- Carries the rotor of a stepper motor and, outside, a filament drive gear.
- Datum: the motor's front face; plus is outward.
- Output end: 5 mm, standing out 24 mm, with a flat that leaves 4.5 mm. The gear's hub lies from +2.5 to +7.5 mm.
- Two ball bearings, 5 mm bore: from -1 to -6 mm and from -32 to -37 mm. They are pressed on.
- Two rotor packs, bore 5.48 mm: from -9 to -18 mm and from -20 to -29 mm. They are pressed on, one from each end.
- Between the packs: a ring magnet, 6.7 mm bore, 2 mm thick, magnetised along the axis. It must be centred, and its field must not leak along the shaft.
- Plastic spacers, 5.2 mm bore, fill the places between packs and bearings.
- Load: 125 N sideways at +10 mm while turning; torque 0.4 N m.
- 20,000 a year.

An ordinary steel shaft would carry the magnet's field from one pack to the other, so I use 303 stainless, which is hardly magnetic and turns well. It is sawn from bar, turned, ground and milled.

The diameters step up toward the middle. The journals are 5.005 mm for a light press in the bearings. The pack seats are 5.5 mm, so each pack passes clear over its journal and grips only on its seat. A 6.5 mm collar, 2 mm wide, stops both packs and centres the magnet. Beside it, run-outs 0.2 mm wide let the grinding wheel finish the seats right up to the collar.

The output end is 4.98 mm, so the gear slides on. Its flat starts 2 mm out. The worst bending is at the front bearing: 125 N x 13.5 mm on a 5 mm section gives 138 MPa, which this steel bears in rotation.

The model, in CadQuery:

```python
"""Shaft."""

import cadquery as cq

BOSS_H = 2
FRONT_CAP_L = 9
FRONT_SEAT = 1
STATOR_L = 20
SHAFT_D = 5
SHAFT_L = 24
SHAFT_FLAT = 0.5
SHAFT_EDGE = 0.7
MAGNET_L = 2
ROTOR_SEAT_D = 5.5
ROTOR_LEAD = 0.2
COLLAR_D = 6.5
UNDERCUT_D = 5.3
UNDERCUT_W = 0.2
BEARING_W = 5
SHAFT_PLAY = 0.02
BEARING_GRIP = 0.005
ROTOR_Z, SPACER_L = -FRONT_CAP_L - STATOR_L / 2, FRONT_CAP_L - FRONT_SEAT - BEARING_W
JOURNAL_L = FRONT_CAP_L + STATOR_L + SPACER_L + BEARING_W

shaft = (
    cq.Workplane("XY")
    .circle((SHAFT_D + BEARING_GRIP) / 2)  # k5 for the bearings
    .extrude(-JOURNAL_L)
    .union(cq.Workplane("XY").circle((SHAFT_D - SHAFT_PLAY) / 2).extrude(SHAFT_L))
    .faces("<Z or >Z")
    .edges()
    .chamfer(SHAFT_EDGE)
)

# each pack passes clear over its journal, and is pressed up to the collar that centres the magnet
rotor = cq.Workplane("XY", origin=(0, 0, ROTOR_Z))
seat = rotor.cylinder(STATOR_L, ROTOR_SEAT_D / 2).edges("%CIRCLE").chamfer(ROTOR_LEAD)
undercut = (  # run-outs for the grinding wheel
    rotor.workplane(offset=-MAGNET_L / 2 - UNDERCUT_W)
    .circle(COLLAR_D / 2)
    .circle(UNDERCUT_D / 2)
    .extrude(MAGNET_L + 2 * UNDERCUT_W)
)
collar = rotor.cylinder(MAGNET_L, COLLAR_D / 2)
shaft = shaft.union(seat).cut(undercut).union(collar)

flat = cq.Workplane("XY", origin=(SHAFT_D / 2, 0, BOSS_H)).box(
    2 * SHAFT_FLAT, SHAFT_D, SHAFT_L, centered=(True, True, False)
)
result = shaft.cut(flat)
```
